- Cools the processor of a rack recorder that runs day and night. 20,000 a year.
- Datum: the processor's centre; x across, y along the air, heights from the top of its thermal pad.
- Processor: 27 x 27, 12 W. Pad: 25 x 25 x 0.5, 6 W/mK.
- Air arrives at up to 55 °C and about 0.5 m/s, along y.
- The processor's top must stay under 90 °C.
- Held by four sprung push pins, 3 diameter, at (±37, ±28), which press with 37 N together.
- Room: 92 across, 80 along the air, 60 high.

Twelve watts with 35 K to spend asks for area more than mass. I use an aluminium 6063 extrusion, sawn to 70 mm, drilled and anodised black; the fins run along the air.

Eleven fins, 35 high and 1.5 thick at a pitch of 6.2, give 11 x 2 x 35 x 70 = 54,000 mm². At a cautious 10 W/m²K that is 12 / 0.54 = 22 K. The pad adds 12 x 0.13 = 1.6 K, so the processor's top should sit near 79 °C, still to be tested.

The gaps are 4.7 wide, about 7.4 times as deep, which an extrusion die can hold, and the section's corners are rounded 0.5. The base is 4 thick and 84 wide. The fins take only the middle 63.5, which leaves a bare strip on each side for the 3.2 holes and their springs. It weighs about 170 g, against 37 N of spring force.

The part in FreeCAD (millimetres):

```python
"""Heat sink."""

import FreeCAD as App
import Part
from FreeCAD import Vector

M3_HOLE = 3.2
SINK_W, SINK_L, SINK_BASE, FIN_H, FIN_T, FIN_PITCH, FINS = 84, 70, 4, 35, 1.5, 6.2, 11
SINK_PINS = [(i * 37, k * 28) for i in (-1, 1) for k in (-1, 1)]
FIN_R = 0.5

base = Part.makeBox(SINK_W, SINK_L, SINK_BASE, Vector(-SINK_W / 2, -SINK_L / 2, 0))
fins = [
    Part.makeBox(
        FIN_T,
        SINK_L,
        SINK_BASE + FIN_H,
        Vector((i - (FINS - 1) / 2) * FIN_PITCH - FIN_T / 2, -SINK_L / 2, 0),
    )
    for i in range(FINS)
]
sink = base.multiFuse(fins).removeSplitter()

long_edges = [e for e in sink.Edges if abs(e.tangentAt(e.FirstParameter).y) > 0.99]
sink = sink.makeFillet(FIN_R, long_edges)

pins = [
    Part.makeCylinder(M3_HOLE / 2, 3 * SINK_BASE, Vector(x, y, -SINK_BASE))
    for x, y in SINK_PINS
]

result = sink.cut(pins)
Part.show(result)
```
